The piston rod of a small air gripper needs a guide. The rod is ground stainless steel, 9.96 mm, and slides 6.4 mm each way, up to 150 cycles a minute.

The guide's seat is a 12 mm hole (0 / -0.018), 4 mm deep, in an anodised aluminium cover. A rod seal sits below it, so no air pressure reaches the guide. When one finger takes all the load, the rod leans on it with 208 N. It is greased once, for life. We build 1,500 grippers a year, with one guide in each.

With only 4 mm of seat, pressure picks the material. Less the chamfers, 3.4 mm of the bore bears, so 208 N gives 208 / (9.96 x 3.4) = 6 MPa on average, more at the edges, and with no fresh grease. Phosphor bronze stands that against stainless steel.

No air pushes on the bush, so a press fit can hold it alone. The outside is 12.035 h7, which makes it 0.017 to 0.053 mm tight in its seat. The bore is reamed to 10.02 mm and closes toward the rod as the bush goes in. Outside and bore are turned in one chucking, so they stay concentric; then it is parted off and faced to the full 4 mm.

The part in OpenSCAD (millimetres):

```openscad
// Rod bush.

$fn = 96;

edge = 0.3;
small_edge = 0.2;  // beside a narrow face that bears
guide_d = 10;
rod_bush_d = 12;
rod_bush_press = 0.035;
rod_bush_length = 4;
rod_bush_bore = guide_d + 0.02;  // closes to size as the bush is pressed in
outside = rod_bush_d + rod_bush_press;
bore = rod_bush_bore;
length = rod_bush_length;

module bush() {
    rotate_extrude()
        polygon([
            [bore / 2 + edge, -length / 2],
            [outside / 2 - small_edge, -length / 2],
            [outside / 2, -length / 2 + small_edge],
            [outside / 2, length / 2 - small_edge],
            [outside / 2 - small_edge, length / 2],
            [bore / 2 + edge, length / 2],
            [bore / 2, length / 2 - edge],
            [bore / 2, -length / 2 + edge]
        ]);
}

bush();
```
